- In a delivery robot, a stalk with a touch screen stands on a soft plastic top cover. This part carries the stalk from the steel plate below, so that the cover bears nothing.
- Datum: the steel plate's top face, under the middle of the stalk's four screws; x forward, y left.
- The plate has M6 nuts at x ±14, y ±176.
- The stalk's four M6 screws come down at x ±14, y ±122. Sleeves through the cover end 220 mm above the datum.
- The screen's lead, in a 20 mm bush, passes at x 0, y 22.
- Free room: 60 mm behind the datum and 35 ahead.
- Worst load: 200 N in any level direction on the screen's top edge, which is 432 mm long, centred, and 476 mm above the datum.
- 300 a year, dry indoors.

A table of one folded strip joins the two screw patterns: two feet, two legs and a top, 220 mm high and 52 wide. It is laser-cut from 6 mm mild steel, bent four times and zinc-plated.

The thickness comes from a push fore and aft. It gives 200 x 476 = 95 N m at the plate, or 48 N m a leg, which twists the foot between leg and screws. Without help from the plate below, that is 47,600 / (52 x 6²/3) = 76 N/mm². A 4 mm strip would see 172, above the steel's shear yield of about 135.

At the end of the screen's edge, 216 mm off the middle, the same push also turns the stalk, and puts 200 x 216/284 = 152 N more on the near leg. The stalk keeps that leg's top from tilting, so the foot takes about half of 152 x 214, or 16 N m more. That makes 64 N m and 102 N/mm², which 6 mm still bears.

A push sideways bends the legs: 100 N x 214/2 over 312 mm³ is 34 N/mm², with their ends held square.

The top is tapped M6 through its full 6 mm, so the stalk is screwed on from above and no nut has to be held under the cover. A 20 mm hole takes the lead's bush.

CAD program (FreeCAD, mm):

```python
"""Bridge. Carries the stalk through the top cover. The brief's datum lies at (109, 0, 849) here."""

import FreeCAD as App
import Part
from FreeCAD import Vector

WALL = 4
TRAY_Z = 1073
NECK_V = (-34, 12)
NECK_PORT = (22, sum(NECK_V) / 2)
FOOT_SCREWS = [(x, y) for x in (95, 123) for y in (-122, 122)]
TOP_Z = 846
TOP_T = 3
BRIDGE_X, BRIDGE_Y, BRIDGE_W, BRIDGE_T, BRIDGE_FOOT = 109, 142, 52, 6, 50
STALK_PORT = (BRIDGE_X, NECK_PORT[0])
BRIDGE_FEET = [(x, y) for x, _ in FOOT_SCREWS[::2] for y in (-BRIDGE_Y - 34, BRIDGE_Y + 34)]
BIG = 1400
SIDES = (-1, 1)
BAY_Z = TOP_Z + TOP_T


def bores(d, spots, z0=-BIG / 2, z1=BIG):
    """Upright holes to take away."""
    return [Part.makeCylinder(d / 2, z1 - z0, Vector(x, y, z0)) for x, y in spots]


def folded(x, points, thick, radius, width):
    """Bent sheet, its middle line through the (y, z) points, width wide about the plane at x."""
    points = [Vector(x, y, z) for y, z in points]
    ways = [(b - a).normalize() for a, b in zip(points, points[1:])]
    lefts = [Vector(0, -w.z, w.y) for w in ways]
    mitres = [lefts[0], *((a + b) * (1 / (1 + a.dot(b))) for a, b in zip(lefts, lefts[1:])), lefts[-1]]
    faces = {side: [p + m * (side * thick / 2) for p, m in zip(points, mitres)] for side in SIDES}

    outline = faces[-1] + faces[1][::-1]
    section = Part.Face(Part.makePolygon(outline + outline[:1]))
    section.translate(Vector(-width / 2, 0, 0))
    sheet = section.extrude(Vector(width, 0, 0))

    inside, outside = [], []
    for k in range(1, len(points) - 1):
        inner = 1 if ways[k - 1].cross(ways[k]).x > 0 else -1
        inside.append(faces[inner][k])
        outside.append(faces[-inner][k])
    for corners, r in ((inside, radius), (outside, radius + thick)):
        edges = [e for e in sheet.Edges if any(e.CenterOfMass.distanceToPoint(c) < 0.001 for c in corners)]
        sheet = sheet.makeFillet(r, edges)
    return sheet


y, z0, z1 = BRIDGE_Y, BAY_Z + BRIDGE_T / 2, TRAY_Z - WALL - BRIDGE_T / 2
bridge = folded(BRIDGE_X, [(-y - BRIDGE_FOOT, z0), (-y, z0), (-y, z1), (y, z1), (y, z0), (y + BRIDGE_FOOT, z0)], BRIDGE_T, 8, BRIDGE_W)
bridge = bridge.cut(bores(6, FOOT_SCREWS) + bores(6.6, BRIDGE_FEET) + bores(20, [STALK_PORT]))

result = bridge
Part.show(result)
```
